- Anchors the lower end of a Bowden cable's sheath in a drive box. The sheath pushes along its axis with 650 N at peak and 760 N at the drive's trip.
- Datum: the cable's axis, 5.5 mm above the mounting plate.
- The sheath ends in a hollow M6 adjuster with 15 mm of thread, about 5.5 mm of it left outside.
- The rope comes with a 4.5 mm stop already swaged on, and this stop has to pass through the part.
- Two M4 countersunk screws come up through the plate, 7.5 mm inboard of the axis and 5 mm to either side of the part's middle.
- Room: the box's wall stands 5.7 mm outboard of the axis at the nearest point.
- Above the part the box has a spanner opening, from 10 mm inboard of the axis to the wall and up to 16.5 mm above the plate. The part should close it from below.
- Need: 200 a year.

A plain block of 6061 does the job, milled in two set-ups: 17 mm wide, 20 mm long and 16.5 mm high. The height closes the spanner opening.

The block lies off-centre, 5 mm outboard of the cable and 12 mm inboard, because the wall leaves no room for screws on the outer side. The sheath's push therefore also turns it about its screws. At the trip's 760 N each screw takes 380 N along the cable and 760 × 7.5 / 10 = 570 N across, together 685 N. Over the 8.8 mm² of an M4 thread that is 78 MPa, before friction under the block helps.

The M6 thread runs right through. Its core is 5 mm, so the rope's 4.5 mm stop passes before the adjuster is screwed in, and no slot has to weaken the block. At least 2 mm of metal stays round the M6 thread, and 2.5 mm between it and the M4 threads.

The part in build123d (millimetres):

```python
"""Cable stop."""

from build123d import *

PLATE_Z = 6.5
ROPE_PLANE = 12
CABLE_STOP = ((-12, 5), 20, 16.5)
CABLE_STOP_SCREWS = [(-7.5, -5), (-7.5, 5)]
PITCH = {2: 0.4, 2.5: 0.45, 3: 0.5, 4: 0.7, 5: 0.8, 6: 1, 10: 1.5}
DOWN = (Align.CENTER, Align.CENTER, Align.MAX)
CUT = Mode.SUBTRACT


def bore(d, deep):
    Cylinder(d / 2, deep, align=DOWN, mode=CUT)


def tapped(m, deep, blind=True):
    bore(m, deep)
    if blind:
        bore(m - PITCH[m], deep + 2 * PITCH[m])


def from_below(z, *places):
    return Locations(*[Location((x, y, z), (180, 0, 0)) for x, y, *_ in places])


UPRIGHT = Rot(-90, 0, 0)  # turns a round piece's axis along y

xs, length, height = CABLE_STOP
foot = PLATE_Z - ROPE_PLANE
with BuildPart() as stop:
    with BuildSketch(Plane.XY.offset(foot)), Locations((sum(xs) / 2, 0)):
        RectangleRounded(xs[1] - xs[0], length, 1.5)
    extrude(amount=height)
    with Locations(Pos(0, length / 2) * UPRIGHT):
        tapped(6, length, blind=False)
    with from_below(foot, *CABLE_STOP_SCREWS):
        tapped(4, height, blind=False)

result = stop.part
```
